Water leaves a pool robot upward through this piece, which also guards the pump: 6 L/s come from a 58 mm duct, and a 12 mm finger must not pass. It sits in a collar that is 77 mm in bore and 5 mm deep; from the collar's floor, two opposite lugs, each 20° wide and reaching in to radius 36.2 mm, have their undersides at 3.9 mm and tops at 5 mm. Three evenly spaced screw heads, 5.5 mm across and 2.4 mm high, stand on the floor at radius 35.2 mm, while the impeller's blades end 3 mm below the floor and turn counter-clockwise seen from above with up to 0.5 N m. The owner must take it off by hand to clear hair, yet the swirl must never loosen it; it may stand 60 mm above the floor, in sun and chlorinated water, and 6,000 are needed a year.

Hand removal and steady swirl suggest a bayonet. The swirl pushes the vanes counter-clockwise against the stops, so the outlet comes off clockwise, by a 30° turn. A small detent on a spring arm in each groove holds it when the pump is still.

Twelve radial vanes run from a 9 mm centre boss to the wall. The largest circle that fits between them is 10.6 mm; with ten it would be 12.4 mm and a finger would pass. The vanes start 4 mm above the collar's floor, so they clear the blades by 7 mm. The body stands 20 mm above the collar, enough to grip.

It is moulded in ASA for the sun. The vanes draw straight up and down, and two slides form the bayonet's grooves. The gate sits on a small flat sunk into the rim, so that its stub stays clear of the collar.

CAD program (FreeCAD, mm):

```python
"""Outlet. Guide vanes on a bayonet: a turn to the right by hand frees it, and the pump's swirl holds it to its stops."""

import math
import FreeCAD as App
import Part
from FreeCAD import Vector

FINE_DRAFT = 0.6  # degrees
GATE_FLAT = 0.5  # sinks a gate's stub below a face that fits
DUCT_R = 29
OUTLET_R, OUTLET_TOP, VANES = 31.5, 259, 12
COLLAR_R, COLLAR_FLOOR, COLLAR_TOP, COLLAR_BORE_R = 41, 234, 239, 38.5
BAYONET_R, BAYONET_LUG, BAYONET_TURN, BAYONET_T = 36.2, 20, 30, 1.1  # lug and turn in degrees
ORIGIN, Z = Vector(0, 0, 0), Vector(0, 0, 1)


def lean(depth, angle=FINE_DRAFT):
    """How far a drafted face leans over that depth."""
    return abs(depth) * math.tan(math.radians(angle))


def polar(radius, angle):
    return radius * math.cos(math.radians(angle)), radius * math.sin(math.radians(angle))


def polygon(*points):
    return Part.Face(Part.makePolygon([*points, points[0]]))


def sector(inner, outer, start, arc, z):
    """Its angles run clockwise."""
    ends = [(r, -start - f * arc) for r in (inner, outer) for f in (0, 0.5, 1)]
    a, b, c, d, e, f = [Vector(*polar(*end), z) for end in ends]
    edges = [Part.Arc(a, b, c), Part.LineSegment(c, f), Part.Arc(f, e, d), Part.LineSegment(d, a)]
    return Part.Face(Part.Wire([edge.toShape() for edge in edges]))


def spoke(inner, outer, width, root, tip):
    """A rib along x that narrows by the draft on all sides."""
    wires = []
    for z, inset in ((root, 0), (tip, lean(tip - root))):
        x1, x2, y = inner + inset, outer - inset, width / 2 - inset
        wires.append(Part.makePolygon([Vector(x1, -y, z), Vector(x2, -y, z), Vector(x2, y, z), Vector(x1, y, z), Vector(x1, -y, z)]))
    return Part.makeLoft(wires, True, True)


def turned(*points):
    """Revolves an outline of (radius, z) about z."""
    return polygon(*[Vector(r, 0, z) for r, z in points]).revolve(ORIGIN, Z, 360)


LUG_LOW, OUTLET_LIP = COLLAR_TOP - BAYONET_T, COLLAR_TOP - 2.4
OUTLET_RIM_R = COLLAR_BORE_R - 0.25
GROOVE_R, GROOVE_LOW, GROOVE_TOP = BAYONET_R - 0.3, LUG_LOW - 0.15, COLLAR_TOP + 0.2

rim, slip = OUTLET_RIM_R, lean(OUTLET_TOP - OUTLET_LIP, FINE_DRAFT)
stop, entry = -polar(COLLAR_BORE_R, BAYONET_LUG / 2)[1], polar(GROOVE_R, BAYONET_TURN - BAYONET_LUG / 2 - 1)[1]
end, bump = polar(COLLAR_BORE_R, BAYONET_TURN + BAYONET_LUG / 2 + 1)[1], 0.4 - stop

# way of a lug, over a spring arm with a detent of 0.35
way = [(stop, GROOVE_LOW), (bump, GROOVE_LOW), (bump + 0.9, GROOVE_LOW + 0.5), (bump + 1.5, GROOVE_LOW + 0.5), (bump + 3, GROOVE_LOW), (entry, GROOVE_LOW),
       (entry, OUTLET_LIP), (end, OUTLET_LIP), (end, GROOVE_TOP), (stop, GROOVE_TOP)]
slot = polygon(*[Vector(0, y, z) for y, z in way]).extrude(Vector(COLLAR_R, 0, 0))
slot = slot.cut(Part.makeCylinder(GROOVE_R, GROOVE_TOP - OUTLET_LIP, Vector(0, 0, OUTLET_LIP)))
relief = sector(GROOVE_R - 1.2, GROOVE_R, -BAYONET_TURN + 8, BAYONET_LUG, OUTLET_LIP).extrude(Vector(0, 0, GROOVE_TOP - OUTLET_LIP))
slot = slot.fuse(relief).removeSplitter()

outlet = turned((DUCT_R, COLLAR_FLOOR), (OUTLET_R, COLLAR_FLOOR), (OUTLET_R + slip, OUTLET_LIP), (rim, OUTLET_LIP), (rim, GROOVE_TOP), (rim - 0.7, COLLAR_TOP + 1.5),
                (OUTLET_R + slip, COLLAR_TOP + 1.5), (OUTLET_R, OUTLET_TOP), (DUCT_R + slip, OUTLET_TOP))
for angle in (0, 180):
    outlet = outlet.cut(slot.rotated(ORIGIN, Z, angle))
outlet = outlet.cut(Part.makeBox(2 * rim, 5, OUTLET_TOP - COLLAR_FLOOR, Vector(-rim, rim - GATE_FLAT, COLLAR_FLOOR)))

root = COLLAR_FLOOR + 4
hub = Part.makeCone(9 / 2 + lean(OUTLET_TOP - root), 9 / 2, OUTLET_TOP - root, Vector(0, 0, root))
vane = spoke(4, DUCT_R + 1, 1.7, root, OUTLET_TOP)
vanes = [vane.rotated(ORIGIN, Z, k * 360 / VANES) for k in range(VANES)]
outlet = outlet.fuse([hub] + vanes).removeSplitter()

depth = OUTLET_TOP - 2 - root
outlet = outlet.cut(Part.makeCone(4.5 / 2 + lean(depth), 4.5 / 2, depth, Vector(0, 0, root)))

result = outlet.removeSplitter()
Part.show(result)
```
